Background: a small air cylinder drops a locking pin into a toothed wheel beside a frame rail. This part carries the cylinder.

Positions are from the pin's axis, with the rail's top as height zero.
- The rail is 25.4 mm wide and its centreline runs 18.8 mm to one side of the pin.
- Two M5 screws come up through the rail on that line, 10 mm to each side of the pin, and stand 12.2 mm proud.
- The cylinder points down. Its nose is threaded M10 x 1.5 over 15 mm, and its body above is 17 mm across.
- The wheel's rim turns 1.4 mm below height zero, under the pin.
- A 3 mm gusset lies on the rail to one side of the block. Its edge is 16.3 mm from the pin, measured along the rail.
- In the locked state the wheel pushes the pin along the rail with 760 N.

Make two a year, for indoor use.

The pin stands beside the rail, so the block lies on the rail and overhangs the wheel. It is sawn from 16 mm flat bar of 6061-T6. That thickness takes the whole 15 mm nose, and the M5 screws engage over 12.2 mm, so both fastenings are threads in the block itself and no nuts are needed.

In plan it is 32 x 42.5 mm. The width leaves 0.3 mm to the gusset, so that side is filed to size if it comes out over 16 mm from the pin's axis. One end is flush with the rail's far side; the other runs 11 mm past the pin's axis and leaves 6 mm of wall round the M10 thread.

The push acts 18.8 mm from the screws. It twists the block with 760 × 18.8 = 14,300 N mm, or 714 N on each screw across the rail, besides 380 N along it. Together that is 809 N, 57 MPa on an M5 thread's stress area of 14.2 mm². Holes are drilled and tapped in a jig, so that the pin meets the wheel squarely.

CAD program (CadQuery, mm):

```python
"""Lock block."""

import cadquery as cq

TUBE = 25.4
PLATE = 6.35
BEARING_W = 7.95
GROOVE_W = 1.25
FLOAT = 0.5                                 # end play where nothing needs to be placed closely
M5 = 5
M10 = 10
POST_IN = 97                                # from the machine's middle to the rail's side that faces the pin
POST_Y, POST_OUT = POST_IN + TUBE / 2, POST_IN + TUBE
LOCK_SCREWS = (-10, 10)
LOCK_T = 6
LOCK_BLOCK_W = 32
LOCK_BLOCK_H = 16
WINCH_GROOVE = POST_IN - (BEARING_W - PLATE) - FLOAT / 2 - GROOVE_W         # a clip's groove in the toothed wheel's shaft, right beside the wheel
LOCK_Y = WINCH_GROOVE - LOCK_T / 2

LOCK_NOSE, LOCK_BOLTS = M10, [(x, POST_Y - LOCK_Y) for x in LOCK_SCREWS]

result = (
    cq.Workplane("XY")
    .moveTo(0, (POST_OUT - LOCK_Y - 11) / 2)
    .rect(LOCK_BLOCK_W, POST_OUT - LOCK_Y + 11)
    .moveTo(0, 0)
    .circle(LOCK_NOSE / 2)
    .pushPoints(LOCK_BOLTS)
    .circle(M5 / 2)
    .extrude(LOCK_BLOCK_H)
)
```
